A mower's cutting deck hangs level because it slides on two upright steel rods, 22.2 mm thick, and this part spreads the load of one rod into the deck's 3.42 mm top sheet. The rod stands on it and is drawn down by an M12 bolt from beneath the sheet; the deck has M10 holes 85 mm before and behind that bolt, and its edge runs 84 mm to one side. With the deck high, the lift pushes the rod fore and aft with about 1.2 kN, some 24 mm above this part; grass and rain lie on it, and 600 are needed a year.

On its own, 3.42 mm sheet would flex round a 22 mm rod, so the foot's job is length in the direction of the push. It is a plain plate, 225 mm fore and aft and 64 across, laser cut from 6.35 mm S235 and powder coated.

The push makes 1.2 kN x 24 mm = 29 N m. Between bolts 170 mm apart that is only 170 N a bolt, so two M10 are ample. They sit 27.5 mm from the ends, which gives their flanged heads full support.

The rod's own bolt passes through sheet and foot together, by a 13 mm hole in the middle. It clamps the rod's end straight on to the plate, and no weld has to hold the rod square. At 64 mm wide the plate ends 52 mm inside the deck's edge. The corners have a radius of 8 mm.

CAD program (FreeCAD, mm):

```python
"""Rod foot."""

import FreeCAD as App
import Part
from FreeCAD import Vector

HEAVY = 6.35
CLEAR = {3: 3.4, 4: 4.5, 5: 5.5, 6: 6.6, 8: 9, 10: 11, 12: 13}  # clearance holes
ROD_FOOT = (225, 64)
ROD_FOOT_BOLT = 85


def holes(shape, points, diameter):
    """Round holes along Z, right through."""
    drills = [Part.makeCylinder(diameter / 2, HEAVY + 2, Vector(x, y, -1)) for x, y in points]
    return shape.cut(drills)


def make_rod_foot():
    length, width = ROD_FOOT
    foot = Part.makeBox(length, width, HEAVY, Vector(-length / 2, -width / 2, 0))
    corners = [e for e in foot.Edges if abs(e.CenterOfMass.z - HEAVY / 2) < 1e-6]
    foot = foot.makeFillet(8, corners)
    foot = holes(foot, [(0, 0)], CLEAR[12])
    foot = holes(foot, [(-ROD_FOOT_BOLT, 0), (ROD_FOOT_BOLT, 0)], CLEAR[10])
    return foot


result = make_rod_foot()
Part.show(result)
```
